The electronics case of a camera head, 45 × 80 mm outside with 3 mm corner radii and 2 mm walls, is open at the bottom and needs an end that also holds its five cable sockets. Measured from the middle of the case, M3 threads stand at (±17.5, ±35) in bosses that reach inward to x 14.25 and y 31.75. Each socket has a 12 mm thread, a 15 mm flange inside the case and a nut 14 mm across flats outside. The plugs hang down, have 15 mm rings that are turned by hand, and get pulled at in daily use. Indoors, 120 a year.

The end follows the case: 45 × 80 mm with 3 mm corners and four 3.4 mm holes for the M3 screws. It is flat, so it is laser-cut from 5052-H32 sheet, tumbled and anodised. A thickness of 2 mm matches the walls, and the sockets' nuts clamp it easily.

Five 12.2 mm holes lie on a 22 mm grid, in two columns at x ±11. That leaves 7 mm between neighbouring plug rings, enough to turn each with the fingertips. Inside, the 15 mm flanges reach x 18.5 and y 29.5, so they clear both the walls at 20.5 mm and the screw bosses. A single row of five at that pitch would need 103 mm, more than the case has. The sixth place on the grid stays closed.

The part in FreeCAD (millimetres):

```python
"""Socket plate, drawn upside down: z = 0 lies against the case, the outer face is up, and y runs opposite to the case's."""

import FreeCAD as App
import Part
from FreeCAD import Vector

HEAD_CASE = (45, 80, 158)
HEAD_CASE_PORT = (17.5, 35)
HEAD_END_T = 2
HEAD_SOCKETS = [(11, -22), (-11, -22), (11, 0), (-11, 0), (11, 22)]  # supply, video, pan, camera, tilt
CLEAR = {3: 3.4, 4: 4.5, 5: 5.5, 6: 6.6, 8: 9, 10: 11}

HEAD_SOCKET_HOLES = [Vector(x, -y, 0) for x, y in HEAD_SOCKETS]


def plain_hole(d, depth, place):
    return Part.makeCylinder(d / 2, depth, place)


def head_case_end():
    width, height = HEAD_CASE[:2]
    plate = Part.makeBox(width, height, HEAD_END_T, Vector(-width / 2, -height / 2, 0))
    corners = [
        e for e in plate.Edges
        if abs(e.Vertexes[0].X - e.Vertexes[-1].X) < 1e-6 and abs(e.Vertexes[0].Y - e.Vertexes[-1].Y) < 1e-6
    ]
    plate = plate.makeFillet(3, corners)
    px, py = HEAD_CASE_PORT
    holes = [
        plain_hole(CLEAR[3], HEAD_END_T, Vector(x, y, 0))
        for x in (-px, px) for y in (-py, py)
    ]
    return plate.cut(holes)


def make_socket_plate():
    end = head_case_end()
    return end.cut([plain_hole(12.2, HEAD_END_T, place) for place in HEAD_SOCKET_HOLES])  # GX12 and M12


result = make_socket_plate()
Part.show(result)
```
